A toy robot has a lit window in its chest, and this dark frame borders the window and keeps the lens from coming out forwards. Heights are from the floor, widths from the robot's centre line. The window in the front shell is goggle-shaped and symmetric: about 54 mm across at its widest, with its upper edge at 143 mm, its middle notch at 133 mm and the bottoms of its two lobes at 123.5 mm. Round it lies the lens's flange, 1.3 mm wide and flush with the shell, whose skin curves both ways. The back of the shell is open when the frame goes on. It must stay put in a fall of 850 mm, with no fastener in sight. 100,000 are needed a year.

The frame has to follow a doubly curved skin, cover the flange and hold from behind. I mould it in black ABS, so there is no paint to chip at the most exposed edge of the chest.

The band is 4.8 mm wide: 1.3 mm lies over the lens's flange and more than 3 mm over the shell. Its foot follows the skin with a gap of 0.13 mm, so it traps the lens without squeezing it. Three curves carry the foot, one at each edge and one along the middle of the band. Drawn straight from edge to edge, it would sink up to about 0.07 mm into the shell where the chest curves hardest, beside and above the window. The section rises from edges 0.9 mm high to a rounded crown of 2.6 mm, which leaves no sharp rim.

Four 2 mm pegs pass through the shell, two at the top, 13 mm either side of the centre line, and two under the lobes at 19.5 mm. Each is moulded about 2.2 mm too long, and that tail is upset into a head 3.4 mm across. Nothing shows from the front, and no screws are bought.

The part in build123d (millimetres):

```python
"""Chest bezel."""

import math
from build123d import *
from build123d.topology import SkipClean

FRONT = -1
BACK = 1
PIN_DRAFT = math.tan(math.radians(0.6))  # on bosses and in bores
LEAN = math.tan(math.radians(2))  # of a sculpted skin where it meets its seam
SKIN_GAP = 0.08  # under trim and lenses
BODY_ROWS = [
    (4.3, 59, 39.3, 0.5, 10.5, 0, 36, 0.4), (19.3, 58.7, 39.2, 0.5, 10.5, 0, 35.7, 0.4),  # sole
    (21.6, 58.6, 39.2, 0.5, 10.5, 0, 35.6, 0.4), (22.6, 55, 37.7, 0.45, 10.2, 0, 33.5, 0.4),  # welt
    (37, 54.5, 37.3, 0.3, 8.5, 1, 33.5, 0.5), (47.5, 48, 32.3, 0.4, 6, 3.7, 32, 0.75),  # foot
    (71.5, 46.3, 32.4, 0.4, 6, 13, 29.5, 0.7),  # leg
    (74, 46.1, 32.3, 0.4, 6, 13, 29.3, 0.7), (75, 42.3, 30.2, 0.35, 5.3, 13, 27, 0.6),  # top of the leg
    (85.5, 40, 32.5, 0.45, 2.5, 11.5, 27.5, 0.6),  # belt
    (89, 43.3, 39, 0.2, 1, 9.5, 31.7, 0.7), (100, 42.5, 42, 0.25, 1.7, 2, 32.6, 0.85), (113, 41, 41, 0.3, 1.7, 4, 31.7, 0.85),  # belly
    (115, 41.6, 44, 0.55, 1.5, 3.2, 32.3, 0.85), (130, 41.5, 44, 0.65, 0.5, 0, 32, 0.7), (149.5, 41.3, 39, 0.5, 0, -1.5, 29.5, 0.5), (154.5, 41, 14, 0.6, 0, 0, 14, 0.6),  # chest
    (156, 40.8, 8, 0.6, 0, 0, 8, 0.6), (157, 14, 6, 0.6, 0, 0, 6, 0.6)]  # shoulders
BODY_ZONES = [(0, 1), (1, 3), (3, 5), (5, 6), (6, 8), (8, 9), (9, 12), (12, 16), (16, 18)]
CHEST = 7
BEZEL_LINE = [(0, 145), (13, 144.6), (23.5, 141.8), (29, 134.5), (28.7, 126.5), (24.8, 121.9), (19.5, 121.2), (13.3, 124.5), (6.5, 129), (0, 130.4)]
BEZEL_W, BEZEL_H = 4.8, 2.6
PEG_D, PEG_SEAT, PEG_HEAD = 2.0, 4.0, (3.4, 0.8)  # staked pegs of the black trim
BEZEL_PEGS = [(-13, 144.6), (13, 144.6), (-19.5, 121.2), (19.5, 121.2)]


def turned(profile, at=Plane.XY):
    """A profile of (r, z) turned about the plane's normal; a third number rounds that corner."""
    with BuildPart() as part:
        with BuildSketch(Plane.XZ) as sketch:
            with BuildLine():
                Polyline(*[p[:2] for p in profile], close=True)
            make_face()
            for r, z, *rounding in profile:
                if rounding:
                    fillet(sketch.vertices().sort_by_distance((r, z, 0))[0], rounding[0])
        revolve(axis=Axis.Z)
    return part.solid().transform_shape(at.reverse_transform)


def along_y(x, z, side=BACK, y=0):
    return Plane((x, y, z), (0, 0, 1), (0, side, 0))


def post(at, start, end, d, draft=PIN_DRAFT):
    """A round boss or core pin along the plane's normal: d across at start, growing toward end by its draft."""
    far = d / 2 + draft * abs(end - start)
    return turned([(0, start), (d / 2, start), (far, end), (0, end)], at)


def mirrored(points):
    """A half outline that starts and ends on the centre line, made whole."""
    return points + [(-x, z) for x, z in points[-2:0:-1]]


def sewn(faces):
    solid = Solid(Shell(faces)).fix()
    return solid if solid.volume > 0 else Solid(-solid.shell())


def inset(profile, wall):
    """A profile of (station, radius) moved inward by wall, with mitred corners."""
    ways = [math.atan2(b[1] - a[1], b[0] - a[0]) for a, b in zip(profile, profile[1:])]
    moved = []
    for (s, r), before, after in zip(profile, ways[:1] + ways, ways + ways[-1:]):
        way, reach = (before + after) / 2, wall / math.cos((after - before) / 2)
        moved.append((s + reach * math.sin(way), r - reach * math.cos(way)))
    return moved


def blend(poles, t):
    """The point or row at t along a Bezier curve."""
    while len(poles) > 1:
        poles = [[a + (b - a) * t for a, b in zip(p, q)] for p, q in zip(poles, poles[1:])]
    return poles[0]


def side_rows(rows, side, wall):
    """The rows of the front or the back, wall inside the skin: z, half width, depth, fullness, lobe, dip."""
    rows = [(z, w, d, full, lobe, dip) if side == FRONT else (z, w, back, back_full, 0.4 * lobe, 0) for z, w, d, full, lobe, dip, back, back_full in rows]
    seam, middle = inset([r[:2] for r in rows], wall), inset([(r[0] - r[5], r[2]) for r in rows], wall)
    return [(z, w, d - 0.02 * wall * r[4], r[3], r[4], 0 if r in (rows[0], rows[-1]) else z - low) for r, (z, w), (low, d) in zip(rows, seam, middle)]


def ring(row, side, rise=0):
    """The two spans of a row of body or head."""
    z, w, d, full, lobe, dip = row
    plan = [(0, d), ((0.31 - 0.012 * lobe) * w, d + 1.1 * lobe), ((0.63 + 0.1 * full - 0.01 * lobe) * w, (0.88 + 0.2 * full) * d + 2 * lobe),
            ((0.88 + 0.1 * full - 0.004 * lobe) * w, (0.63 + 0.3 * full) * d + 1.2 * lobe), (w - (LEAN + 0.012 * lobe) * 0.35 * d, (0.31 + 0.1 * full) * d), (w, 0)]
    left = [(x, side * depth, z - dip * (1 - x / w) + rise * depth) for x, depth in plan]
    return [[(-x, y, z) for x, y, z in reversed(left)], left]


def spot(zone, x, z):
    """The y of a zone of body or head at x and z."""
    point = lambda u, v: blend(blend_rows(v), u)
    blend_rows = lambda v: [blend([row[1][k] for row in zone], v) for k in range(6)]
    u = v = 0.5
    for _ in range(12):
        p, pu, pv = point(u, v), point(u + 1e-4, v), point(u, v + 1e-4)
        a, b, c, d = [(q[k] - p[k]) * 1e4 for k in (0, 2) for q in (pu, pv)]
        ex, ez = abs(x) - p[0], z - p[2]
        u, v = u + (d * ex - b * ez) / (a * d - b * c), v + (a * ez - c * ex) / (a * d - b * c)
    return point(u, v)[1]


def merge(shapes, mode=Mode.ADD):
    """Adds, subtracts or intersects shapes in the open part."""
    with SkipClean():
        for shape in shapes if isinstance(shapes, list) else [shapes]:
            add(shape, mode=mode, clean=False)


def peg_seat(zone, x, z):
    """The y of the flat inside a front shell on which a trim's peg is staked."""
    return round(spot(zone, x, z) + PEG_SEAT + 0.03 * abs(x), 1)


def peg(at, root, seat, staked=True):
    """A peg from its root through to the seat: with its head, or as moulded with the same volume."""
    r, (head, high) = PEG_D / 2, PEG_HEAD
    if staked:
        return turned([(0, root), (r + PIN_DRAFT * (seat - root), root), (r, seat), (head / 2, seat), (head / 2, seat + high, 0.6), (0, seat + high)], at)
    tail = 0.95 * high * (head / PEG_D) ** 2
    return post(at, seat + tail, root, PEG_D - 2 * PIN_DRAFT * tail)


def body_zones(side, wall=0, drop=0):
    rows, top = side_rows(BODY_ROWS, side, wall), BODY_ZONES[CHEST][1]
    z, *plan, dip = rows[top]
    rows[top] = (z - drop, *plan, dip - drop)
    rings = [ring(row, side) for row in rows]
    rings[0] = ring((rows[0][0] - 1, *rows[0][1:]), side) if wall else ring(rows[0], side, PIN_DRAFT)  # the hem rises by its draft
    return [rings[a:b + 1] for a, b in BODY_ZONES]


def bezel_line(grow, steps=40):
    """Points of the chest bezel's centre line, moved outward by grow."""
    line = Edge.make_spline([(x, z, 0) for x, z in mirrored(BEZEL_LINE)], periodic=True)
    return [tuple(line.position_at(k / steps) + line.tangent_at(k / steps).cross(Vector(0, 0, -1)) * grow)[:2] for k in range(steps)]


def pegs_in(zone, places, staked, root=0.7):
    face = body_zones(FRONT)[zone]
    return [peg(along_y(x, z), spot(face, x, z) - root, peg_seat(face, x, z), staked) for x, z in places]


def bezel_curve(grow, lift):
    chest = body_zones(FRONT, -SKIN_GAP - 0.05)[CHEST]
    return Wire([Edge.make_spline([(x, spot(chest, x, z) - lift, z) for x, z in bezel_line(grow)], periodic=True, parameters=list(range(41)))])


staked = True

r = BEZEL_W / 2
crown = [bezel_curve(grow, lift * BEZEL_H) for grow, lift in ((r, 0.35), (0.62 * r, 0.82), (0, 1), (-0.62 * r, 0.82), (-r, 0.35))]
foot = [bezel_curve(grow, 0) for grow in (r, 0, -r)]  # the middle one keeps the foot clear of the curved skin
sheets = [Shell.make_loft(curves) for curves in (crown, [crown[-1], foot[-1]], foot, [foot[0], crown[0]])]
with BuildPart() as bezel:
    merge(sewn([face for sheet in sheets for face in sheet.faces()]))
    merge(pegs_in(CHEST, BEZEL_PEGS, staked, 1.3))

result = bezel.part
```
